- Cover the open top of a cable trough on a robot's turning waist.
- Datum: the waist's vertical axis, x forward and y left.
- The trough's rim is flat and 16 mm wide, but 14 mm on the right and down to 13.6 mm at the front left. Its front is straight: at x = −120 in the middle, and drawn back by the casting's draft to −122.4 at the left corner. On the right a level pad runs on in front of it. The left side is at y = 150, with corners of R12 in front and R20 at x = −214. The back bulges with R262 to x = −261.
- The right side is at y = −163 and carries a 2 mm cover plate outside, which ends 1 to 2 mm below the rim. The plate runs from x = 17 back to x = −212.
- M4 threads, 12 mm deep, lie at (−128, −148), (−128, −50), (−128, 50), (−130, 141), (−208, 139), (−250, 22), (−236, −88) and (−206, −150).
- A fitter may lean on it with 200 N.
- Splashes from above; liquid gasket on the rim.
- 400 a year.

The leaning fitter sets the thickness. The opening within the rim is 109 mm across. Treated as a strip as wide as its span, a 2 mm plate sees 200 × 109/4 = 5,450 N mm on a section of 73 mm³, or 75 MPa. Mild steel carries that well below its 235 MPa yield.

The outline follows the rim on three sides, so there is no ledge to catch a sleeve, but for up to 2.4 mm over the draft at the front left. On the right it runs on to y = −165 and covers the top edge of the neighbouring plate as far forward as x = −120, so that water from above does not run straight into that joint. In front of the lid the plate's own gasket alone keeps the water out. The sharp right corners get R3.

Eight 4.5 mm holes match the threads and press the lid on to its gasket all round.

The shape is flat but irregular, which suits laser cutting without tooling. Powder coat finishes the exposed face.

CAD program (build123d, mm):

```python
"""Waist lid."""

import math
from typing import NamedTuple
from build123d import *

FRONT = (1, 0, 0)
LEFT = (0, 1, 0)
UP = (0, 0, 1)
PITCH = {3: 0.5, 4: 0.7, 5: 0.8, 6: 1, 8: 1.25, 10: 1.5, 12: 1.75, 14: 2}
CLEAR = {3: 3.4, 4: 4.5, 5: 5.5, 6: 6.6, 8: 9, 10: 11, 14: 15.5}


def across(out):
    """The two directions in which places on a face that looks along out are given."""
    if sum(map(bool, out)) > 1:
        level = next(Vector(v) for v in (LEFT, FRONT, UP) if not Vector(v).dot(Vector(out)))
        return [level, Vector(out).cross(level)]
    return [Vector(*v) for v in ((LEFT, UP) if out[0] else (FRONT, UP) if out[1] else (FRONT, LEFT))]


def spots(centre, out, places):
    u, v = across(out)
    return [Vector(centre) + u * a + v * b for a, b in places]


def facing(at, out):
    """The place of a part whose z looks along out."""
    return Location(Plane(Vector(at), x_dir=across(out)[0], z_dir=out))


def wrapped(circles):
    """The outline of a band laid anticlockwise round circles (x, y, r); a negative r is a hollow, 0 a corner."""
    runs = []
    for (x0, y0, r0), (x1, y1, r1) in zip(circles, circles[1:] + circles[:1]):
        a = math.atan2(y1 - y0, x1 - x0) - math.acos((r0 - r1) / math.hypot(x1 - x0, y1 - y0))
        runs.append((a, (x0 + r0 * math.cos(a), y0 + r0 * math.sin(a)), (x1 + r1 * math.cos(a), y1 + r1 * math.sin(a))))
    edges = []
    for (x, y, r), (a0, _, end), (a1, start, stop) in zip(circles, runs[-1:] + runs, runs):
        if r:
            middle = a0 + ((a1 - a0) % math.tau if r > 0 else -((a0 - a1) % math.tau)) / 2
            edges.append(Edge.make_three_point_arc(end, (x + r * math.cos(middle), y + r * math.sin(middle)), start))
        edges.append(Edge.make_line(start, stop))
    return Face(Wire(edges))


def rounded(points, inset=0):
    """The outline through anticlockwise corners (x, y, radius), or the one that lies inset within it."""
    circles = []
    for before, (x, y, r), after in zip(points[-1:] + points, points, points[1:] + points[:1]):
        a, b = (Vector(x - before[0], y - before[1]).normalized(), Vector(after[0] - x, after[1] - y).normalized())
        side = 1 if a.cross(b).Z > 0 else -1
        r = max(r - side * inset, 3) if r and inset else r
        inward = Vector(-a.Y - b.Y, a.X + b.X) / (1 + a.dot(b))
        circles.append((x + inward.X * (side * r + inset), y + inward.Y * (side * r + inset), side * r))
    return wrapped(circles)


def disc(x, y, r):
    return Face(Wire.make_circle(r, Plane((x, y, 0))))


def spun(profile, at=(0, 0, 0), out=UP):
    """A body of revolution from its half section (r, height)."""
    section = Face(Wire.make_polygon([(r, 0, z) for r, z in profile]))
    return Solid.revolve(section, 360, Axis.Z).moved(facing(at, out))


def cut(*tools):
    add(list(tools), mode=Mode.SUBTRACT)


class Holes(NamedTuple):
    """Holes that enter at points on a face that looks along out. kind: drill, ream or tap. A tapped hole is drilled three pitches deeper.
    head: diameter of a counterbore whose floor lies at the points; rise: how far metal stands over them."""
    name: str
    points: list
    out: tuple
    d: float
    depth: float
    kind: str = "drill"
    through: bool = False
    head: float = 0
    rise: float = 0
    fine: float = 0
    point: float = 140
    spare: float = 1  # drilled beyond the reamer
    sink: float = 0  # diameter of a countersink

    @property
    def pitch(self):
        return self.fine or PITCH[self.d]

    @property
    def drill(self):
        return round(self.d - self.pitch + 0.001, 2) if self.kind == "tap" else self.d - (0.2 if self.d <= 13 else 0.25) if self.kind == "ream" else self.d

    @property
    def drilled(self):
        return self.depth + (0 if self.through else 3 * self.pitch if self.kind == "tap" else self.spare if self.kind == "ream" else 0)

    def tools(self):
        r, core, wide = self.d / 2, self.drill / 2, max(self.head, self.d) / 2
        top = [(0, self.rise), (wide, self.rise)] + ([(wide, 0), (r, 0)] if self.head else [])
        top = [(0, 0), (self.sink / 2, 0), (r, r - self.sink / 2)] if self.sink else top
        step = [(core, -self.depth), (core, -self.drilled)] if self.drilled > self.depth else []
        point = 0 if self.through or self.point == 180 else core / math.tan(math.radians(self.point / 2))
        tool = spun([*top, (r, -self.depth), *step, (0, -self.drilled - point)])
        return [tool.moved(facing(p, self.out)) for p in self.points]

    def threads(self):
        return [{"male": False, "d": self.d, "pitch": self.pitch, "from": tuple(p), "to": tuple(p - Vector(self.out) * self.depth)} for p in self.points]


def tapped(name, points, out, size, depth, **more):
    return Holes(name, points, out, size, depth, "tap", **more)


def machine(features):
    """Takes the features off the piece that is being built."""
    for feature in features:
        cut(*feature.tools())


TROUGH_R = 262
TROUGH_FRONT = -120
POD_Y = -163
TROUGH = [(TROUGH_FRONT, POD_Y - 2, 0), (TROUGH_FRONT, 150, 12), (-214, 150, 20), (-TROUGH_R - 32, 0, TROUGH_R), (-212, POD_Y - 2, 0)]
LID_SCREWS = [(-128, -148), (-128, -50), (-128, 50), (-130, 141), (-208, 139), (-250, 22), (-236, -88), (-206, -150)]


class Sheet(NamedTuple):
    """A flat piece on z = 0: its outline, what the laser cuts out of it, and the tapped holes as (size, places)."""
    thickness: float
    outline: Face
    windows: list
    taps: list = []

    def flat(self):
        return Face(self.outline.outer_wire(), [w.outer_wire() for w in self.windows])

    def holes(self):
        return [tapped("holes", spots((0, 0, self.thickness), UP, places), UP, size, self.thickness, through=True) for size, places in self.taps]

    def solid(self):
        with BuildPart() as piece:
            with BuildSketch():
                add(self.flat())
            extrude(amount=self.thickness, dir=UP)
            machine(self.holes())
        return piece.part


def holes(places, d):
    return [disc(x, y, d / 2) for x, y in places]


WAIST_LID = Sheet(2, rounded([(x, y, r or 3) for x, y, r in TROUGH]), holes(LID_SCREWS, CLEAR[4]))


def point(frame, at=(0, 0, 0)):
    return [round(v, 3) for v in (frame * Pos(Vector(at))).position]


def heading(frame, way):
    return [round(v, 6) for v in ((frame * Pos(Vector(way))).position - frame.position).normalized()]


def step(copies, frame=None, way=UP, travel=0):
    """One step of the assembly: the copies come from way, as seen in frame."""
    return {"put": copies, "from": heading(frame, way), "travel": travel} if frame else {"put": copies}


result = WAIST_LID.solid()
```
